The mast of a reel-lifting cart stands on this piece, which passes its pull into a welded deck of 6.35 mm steel. x is measured from the front of the base, y from the middle.
- The mast's foot covers x −248 to −8 and y ±137, and is 12.7 mm thick.
- Eight M12 × 30 screws come down through the foot at x −215, −155, −90 and −30, y ±117.
- Two 8 mm dowels at x −122, y ±120 set the mast's place.
- The lift drive must pass up through from below. Its widest part is a round flange of 116 mm about a vertical axis at x −84.
- The mast tips forward with up to 2.8 kN m about the foot's front edge.
- It must stand flat, although welding bows the deck.
- 150 a year, for dry rooms.

The screws leave 30 − 12.7 = 17.3 mm for thread, so I take 19.05 mm S235 plate. It is laser-cut to the foot's outline and welded to the deck. Only then is its top ground by 0.2 mm, and the holes tapped and reamed, so the bow from welding doesn't reach the mast. 18.85 mm is left, which takes the whole thread.

The rear screws carry most of the tipping moment: 2.8 kN m × 207 / 143,300 mm² = 4.0 kN each, with all eight sharing by their distance from the front edge. An M12 in 17 mm of mild steel holds far more.

The dowel holes are reamed 0.03 mm under 8, so the dowels stay in the seat when the mast is lifted off.

The opening is 153 × 144 mm with 30 mm corners. It clears the drive's flange by 3 mm in front, and leaves full plate around every screw.

The model, in FreeCAD:

```python
"""Mast seat."""

import FreeCAD as App
import Part
from FreeCAD import Vector

T_PLATE = 19.05
GRIND = 0.2
TIGHT = 0.03  # a dowel's hole is reamed so much under
SEAT_X, SEAT_Y = (-248, -8), 137  # mast seat and mast foot
FOOT_BOLTS = [(x, side * 117) for side in (-1, 1) for x in (-215, -155, -90, -30)]  # M12
DOWEL_D, FOOT_DOWELS = 8, [(-122, -120), (-122, 120)]
DRIVE_WAY = (-176, -23, -72, 72, 30)


def slab(x0, x1, y0, y1, r, thickness):
    """A plate on XY with its upright edges rounded to r."""
    box = Part.makeBox(x1 - x0, y1 - y0, thickness, Vector(x0, y0, 0))
    upright = [e for e in box.Edges if e.BoundBox.ZLength > thickness / 2]
    return box.makeFillet(r, upright)


def rods(d, z0, z1, spots):
    """Upright cylinders, from z0 to z1."""
    return [Part.makeCylinder(d / 2, z1 - z0, Vector(x, y, z0)) for x, y in spots]


def foot_plate(thickness, opening, bolt_hole, dowel_hole):
    plate = slab(*SEAT_X, -SEAT_Y, SEAT_Y, 10, thickness)
    cutters = [slab(*opening, thickness)]
    cutters += rods(bolt_hole, 0, thickness, FOOT_BOLTS)
    cutters += rods(dowel_hole, 0, thickness, FOOT_DOWELS)
    return plate.cut(cutters)


seat = foot_plate(T_PLATE - GRIND, DRIVE_WAY, 12, DOWEL_D - TIGHT)

result = seat
Part.show(result)
```
